Below the wrist of a handling arm, this part joins two upright cheeks to the tool beam and carries a valve and a vacuum filter on top. From the arm's mid-plane and the wrist axis, the 15 mm thick cheeks are centred at ±65.5 mm, reach from 99 mm ahead to 34 mm behind and have M6 threads 40 mm ahead and 20 mm behind; the tool beam, 60 mm wide, up to 600 mm long and 5 mm thick at its seat, lies flat underneath, centred 145 mm to the right, with M6 holes at ±25 by ±14 mm and two 6 mm dowel holes at ±45 mm. The valve (60 x 44 mm) is centred 22 mm right and 86 mm ahead, the filter (80 x 52 mm) 242 mm right and 50 mm ahead, each with M5 threads at ±20 mm; tool and product pull with up to 223 N, and 18 are needed a year.

The outline simply encloses what stands on the plate. It runs from 76 mm left to 284 mm right and from 112 mm ahead to 38 mm behind, or 360 x 150 mm.

The tool hangs 79.5 mm outside the nearer cheek, so 223 N bends the plate with 17.7 N m there. At 12 mm thick, and with the screw sinks taken out of the width, that is 6 MPa. The thickness also gives the tool's M6 screws nearly two diameters of thread.

The beam passes under the rear cheek screws, so the screws for cheeks, valve and filter are countersunk from below and the underside stays flat. Two holes reamed to 5.98 mm hold the tool's dowels tightly, so tools can be changed without new teaching. The plate is 6061, laser-cut, drilled, reamed and powder coated, which keeps the moving mass low.

The part in build123d (millimetres):

```python
"""Head plate."""

from build123d import *

UP = (0, 0, 1)
DOWN = (0, 0, -1)
RIGHT = (1, 0, 0)
REAR = (0, 1, 0)
CLEAR = {3: 3.4, 4: 4.5, 5: 5.5, 6: 6.6, 8: 9, 10: 11}  # clearance holes, ISO 273


def both(v, middle=0):
    return middle - v, middle + v


def grid(xs, ys, zs):
    """Every point with these coordinates."""
    many = lambda v: v if isinstance(v, (list, tuple)) else [v]
    return [(x, y, z) for x in many(xs) for y in many(ys) for z in many(zs)]


def shifted(points, x=0, y=0, z=0):
    return [(a + x, b + y, c + z) for a, b, c in points]


TOOL_X = 145
KNUCKLE_X = 58
CHEEK_T = 15
HEAD_T = 12
HEAD_PLATE = (-76, 284, -112, 38)
CHEEK_SCREW_Y = (-40, 20)
TOOL_SCREWS, TOOL_DOWELS = grid(both(25), both(14), 0), grid(both(45), 0, 0)  # tool mount: four M6, two 6 mm dowels
DOWEL_SEAT = 5.98
VALVE_AT, FILTER_AT = (22, -86), (242, -50)
HEAD_UNIT_SCREWS = grid(both(20), 0, 0)


def facing(way, point=(0, 0, 0), x=None):
    """A place whose z axis points along way."""
    return Plane(point, x_dir=x or (REAR if abs(way[0]) > 0.9 else RIGHT), z_dir=way).location


def at_z(z):
    return Plane.XY.offset(z)


def drill(way, points, d, depth):
    """Holes into the face that looks along way. Tapped holes have the thread's major diameter."""
    with Locations(*[facing(way, p) for p in points]):
        Cylinder(d / 2, depth, align=(Align.CENTER, Align.CENTER, Align.MAX), mode=Mode.SUBTRACT)


def countersink(way, points, d, mouth):
    with Locations(*[facing(way, p) for p in points]):
        Cone(d / 2, mouth / 2, (mouth - d) / 2, align=(Align.CENTER, Align.CENTER, Align.MAX), mode=Mode.SUBTRACT)


def sink(way, points, m, depth):
    """Holes for countersunk screws, ISO 10642."""
    drill(way, points, CLEAR[m], depth)
    countersink(way, points, CLEAR[m], 2.24 * m)


def slab(plane, sketch, thick, mode=Mode.ADD):
    extrude(plane * sketch, amount=thick, dir=plane.z_dir, mode=mode)


def outline(*corners):
    """A sketch through corners (u, v) or (u, v, radius)."""
    with BuildSketch() as s:
        Polygon(*[c[:2] for c in corners], align=None)
        for u, v, radius in (c for c in corners if len(c) > 2):
            fillet(s.vertices().sort_by_distance((u, v, 0))[0], radius)
    return s.sketch


def panel(u0, u1, v0, v1, radius):
    return outline((u0, v0, radius), (u1, v0, radius), (u1, v1, radius), (u0, v1, radius))


with BuildPart() as p:
    slab(at_z(-HEAD_T), panel(*HEAD_PLATE, 8), HEAD_T)
    sink(DOWN, grid(both(KNUCKLE_X + CHEEK_T / 2), CHEEK_SCREW_Y, -HEAD_T), 6, HEAD_T)
    sink(DOWN, [q for at in (VALVE_AT, FILTER_AT) for q in shifted(HEAD_UNIT_SCREWS, *at, -HEAD_T)], 5, HEAD_T)
    drill(UP, shifted(TOOL_SCREWS, TOOL_X), 6, HEAD_T)
    drill(UP, shifted(TOOL_DOWELS, TOOL_X), DOWEL_SEAT, HEAD_T)

result = p.part
```
